Job: turn one axis of a motorised surveying instrument, driven by a worm, and slip when someone swings the instrument by hand.

- Worm: steel, single start, right-hand, module 0.5, pitch diameter 8 mm, lead angle 3.6°, pressure angle 20°. Its axis crosses 33.9 mm from the wheel's. A spring presses it into the teeth with 5 N, a stop lets it back out by 0.2 mm at most, and it shifts a little along its own axis.
- Hub: steel, 29.96 mm diameter, with a flange of 42 mm on one side and a loose steel plate of the same diameter on the other. The hub's seat is 7.6 mm long, and the plate takes 1.5 mm of it.
- A spring clamps the stack with 90 N. The wheel should slip near 0.5 N m and otherwise drive 0.35 N m.
- Greased, −20 to 50 °C.
- 5,000 a year.

The centre distance settles the teeth: (33.9 − 4) × 2 is close to 60 mm, which at module 0.5 makes 120. The tip diameter is 61 mm.

Bronze on a steel worm runs with little grease and does not seize, and it also slips smoothly against the steel clutch faces. I use phosphor bronze, turned from bar and then hobbed.

The teeth run straight through at 3.6°, right-hand like the worm's, without a throat, so the worm's place across the width is not critical. At 0.5 N m a tooth sees 0.5/0.030 = 17 N, and its root less than 20 MPa. A width of 6 mm is ample and covers the worm's contact. The teeth also push the worm away with 17 N × tan 20° = 6 N, more than its spring's 5 N, but its stop keeps 0.9 mm of their depth in mesh, so the clutch slips and the teeth don't jump.

Both faces are flat from 30.6 to 42 mm where they are clamped: 2 × 0.15 × 90 N × 18 mm gives 0.49 N m. The 30 mm bore has 0.3 mm chamfers to clear the hub's corner.

CAD program (build123d, mm):

```python
"""Worm wheel."""

from math import cos, pi, radians, sin, sqrt, tan
from build123d import *

MODULE = 0.5
WHEEL_TEETH = 120
BACKLASH = 0.05
WHEEL_HELIX = 3.6
WHEEL_W = 6
EX = Vector(1, 0, 0)


def polar(r, turn, *z):
    return (r * cos(radians(turn)), r * sin(radians(turn)), *z)


def outline(*corners):
    """A face through corners (u, v); a third number rounds the corner, or chamfers it if negative."""
    points, edges, ends = [Vector(*c[:2]) for c in corners], [], []
    for k, corner in enumerate(corners):
        at, size = points[k], corner[2] if len(corner) > 2 else 0
        back, on = (points[k - 1] - at).normalized(), (points[(k + 1) % len(points)] - at).normalized()
        half = radians(back.get_angle(on)) / 2
        reach = size / tan(half) if size > 0 else -size
        ends.append((at + back * reach, at + on * reach, at + (back + on).normalized() * (size / sin(half) - size) if size > 0 else None))
    for k, (start, end, middle) in enumerate(ends):
        if middle is not None:
            edges.append(Edge.make_three_point_arc(start, middle, end))
        elif (end - start).length > 1e-6:
            edges.append(Edge.make_line(start, end))
        if ((following := ends[(k + 1) % len(ends)][0]) - end).length > 1e-6:
            edges.append(Edge.make_line(end, following))
    return upward(Face(Wire(edges)))


def upward(face):
    return face if face.normal_at().Z > 0 else Face(Wire([edge.reversed() for edge in reversed(face.outer_wire().order_edges())]))


def revolved(*corners):
    """Corners (diameter, z) revolved about z."""
    return Solid.revolve(Plane.XZ.location * outline(*[(d / 2, *rest) for d, *rest in corners]), 360, Axis.Z)


def turned(*corners, at=Location(), mode=Mode.ADD):
    add(at * revolved(*corners), mode=mode)


def gear_outline(teeth, turn=0):
    """Involute teeth, the first at the angle turn."""
    pitch_r = MODULE * teeth / 2
    base, tip, root = pitch_r * cos(radians(20)), pitch_r + MODULE, pitch_r - 1.25 * MODULE

    def half_angle(r):
        roll = sqrt(max(r / base, 1) ** 2 - 1)
        unrolled = roll - radians(EX.get_angle(Vector(1, roll)))
        return ((pi * MODULE / 2 - BACKLASH) / (2 * pitch_r) + tan(radians(20)) - radians(20) - unrolled) * 180 / pi

    edges = []
    for k in range(teeth):
        middle = turn + 360 * k / teeth
        rise, fall = ([polar(r, middle + side * half_angle(r)) for r in (root, max(root, base), pitch_r, tip)] for side in (-1, 1))
        edges += [Edge.make_three_point_arc(*rise[1:]), Edge.make_line(rise[3], fall[3]), Edge.make_three_point_arc(*fall[:0:-1]),
                  Edge.make_line(fall[0], polar(root, middle + 360 / teeth - half_angle(root)))]
        edges += [Edge.make_line(*rise[:2]), Edge.make_line(*fall[1::-1])] if base > root else []
    return Wire(edges)


twist = WHEEL_W / 2 * tan(radians(WHEEL_HELIX)) / (MODULE * WHEEL_TEETH / 2) * 180 / pi
with BuildPart() as wheel:
    add(Solid.make_loft([Pos(0, 0, side * WHEEL_W / 2) * gear_outline(WHEEL_TEETH, side * twist) for side in (-1, 1)], ruled=True))
    turned((0, -4), (32.6, -4), (30, -2.7), (30, 2.7), (32.6, 4), (0, 4), mode=Mode.SUBTRACT)

result = wheel.part
```
